Outside an instrument's rear wall hangs a clear jar that catches liquid from a vacuum line. Design the head that holds the jar and separates liquid from air.

Datum: the jar's axis, 23 behind the wall, and the top of the jar's collar; x is to the right seen from the front.
- Jar: M36 × 1.5 thread, neck 12 high, bore 30, collar 44; O-ring 35.5 × 2 on the collar.
- Through the wall: two G1/8 fittings at x = ±10, 25 up, the right one bringing the liquid; a vacuum switch, G1/8 and 25 across, at x = 0, 45 up. Threads are 6 long.
- M4 threads in the wall: x = ±18, 37.5 up.
- A stainless tube, 6 × 4 and 15 long, leads the drops into the jar.

No drops may reach the left fitting or the switch. It sees 85 kPa below atmosphere, photoresist and isopropanol. 120 a year.

Every passage starts from the face on the wall or from below, so a block of 6061, 46 mm square and 62 high, is milled and drilled with no plugged cross holes.

The jar's socket is 17 mm deep, 5 more than its neck. A cone at its mouth, 2.75 mm deep, takes the O-ring. Each port has a 4 mm bore that meets a 4.5 mm riser from the socket's ceiling.

The right riser is opened to 6.05 mm for 5 mm, and the tube is glued in there. It ends 7 mm above the collar: 5 below the jar's rim and 10 below the other two risers. Drops therefore fall into the jar, while the left fitting and the switch draw from above its rim. The switch's riser stands 10 mm nearer the wall, clear of the other two.

Two 4.5 mm holes pass right through for long screws into the wall.

The part in build123d (millimetres):

```python
"""Trap head. Its three G1/8 ports look through the rear wall. The right one, which brings the liquid, ends in the dip tube; left fitting and vacuum switch draw from above the jar's rim"""

from build123d import *

UP = (0, 0, 1)
DOWN = (0, 0, -1)
RIGHT = (1, 0, 0)
REAR = (0, 1, 0)
FRONT = (0, -1, 0)
STAND = (Align.CENTER, Align.CENTER, Align.MIN)
HANG = (Align.CENTER, Align.CENTER, Align.MAX)
BOTH = (-1, 1)
G18 = 9.73  # ISO 228 G1/8
PITCH = {2: 0.4, 3: 0.5, 4: 0.7, 5: 0.8, G18: 0.907, 12: 1.5, 36: 1.5}
TAP_DRILL = {2: 1.6, 3: 2.5, 4: 3.3, 5: 4.2, G18: 8.8, 36: 34.5}
CLEAR = {3: 3.4, 4: 4.5, 5: 5.5}
DRILL_POINT = 0.3  # height of a 118 degree point, in diameters
PORT_THREAD = 8
PORT_BORE = 4
RING_SEAT = 2.75
TRAP_W = 46
TRAP_H = 62
TRAP_R = 1
TRAP_PORT_H, SWITCH_PORT_H, RISER_D, RISER_R, TRAP_SCREW_X, TRAP_SCREW_H = 25, 45, 4.5, 10, 18, 37.5
DIP_SEAT = 6.05
DIP_TOP = 22
JAR_THREAD, JAR_SOCKET, JAR_TAPPED = 36, 17, 14.5  # M36 x 1.5


def seat(x, y, z, out=UP):
    return Plane((x, y, z), x_dir=RIGHT if out[2] else Vector(UP).cross(Vector(out)), z_dir=out).location


def behind(places, depth):
    return [place * Location((0, 0, -depth), (180, 0, 0)) for place in places]


TRAP_KNEES = [(RISER_R, 0, TRAP_PORT_H), (-RISER_R, 0, TRAP_PORT_H), (0, -RISER_R, SWITCH_PORT_H)]  # where each port's bore meets its riser
TRAP_PORTS = [seat(x, -TRAP_W / 2, z, FRONT) for x, _, z in TRAP_KNEES]
TRAP_DEPTHS = [(TRAP_W / 2 + y, z + RISER_D / 2 - JAR_SOCKET) for _, y, z in TRAP_KNEES]
TRAP_HOLES = [seat(i * TRAP_SCREW_X, TRAP_W / 2, TRAP_SCREW_H, REAR) for i in BOTH]
RISERS = [seat(x, y, JAR_SOCKET, DOWN) for x, y, _ in TRAP_KNEES]


def holes(places, d, depth):
    with Locations(*places):
        Cylinder(d / 2, depth, align=HANG, mode=Mode.SUBTRACT)


def drill_depth(d, thread_depth):
    return thread_depth + round(3 * PITCH[d])


def drilled_holes(places, d, depth):
    holes(places, d, depth)
    with Locations(*behind(places, depth)):
        Cone(d / 2, 0, DRILL_POINT * d, align=STAND, mode=Mode.SUBTRACT)


def tapped_holes(places, d, depth):
    drilled_holes(places, TAP_DRILL[d], drill_depth(d, depth))
    holes(places, d, depth)


def turned(*outline, mode=Mode.ADD):
    """Revolves an outline of (diameter, height) about z."""
    with BuildSketch(Plane.XZ) as half:
        Polygon(*[(d / 2, z) for d, z in outline], align=None)
    revolve(half.sketch, Axis.Z, mode=mode)


core = TAP_DRILL[JAR_THREAD]
with BuildPart() as head:
    with BuildSketch():
        RectangleRounded(TRAP_W, TRAP_W, TRAP_R)
    extrude(amount=TRAP_H)
    turned((0, JAR_SOCKET), (core, JAR_SOCKET), (core, JAR_TAPPED), (JAR_THREAD, JAR_TAPPED), (JAR_THREAD, RING_SEAT), (JAR_THREAD + 2 * RING_SEAT, 0), (0, 0), mode=Mode.SUBTRACT)
    tapped_holes(TRAP_PORTS, G18, PORT_THREAD)
    for port, riser, (bore, rise) in zip(TRAP_PORTS, RISERS, TRAP_DEPTHS):
        drilled_holes([port], PORT_BORE, bore)
        drilled_holes([riser], RISER_D, rise)
    holes(RISERS[:1], DIP_SEAT, DIP_TOP - JAR_SOCKET)
    holes(TRAP_HOLES, CLEAR[4], TRAP_W)

result = head.part
```
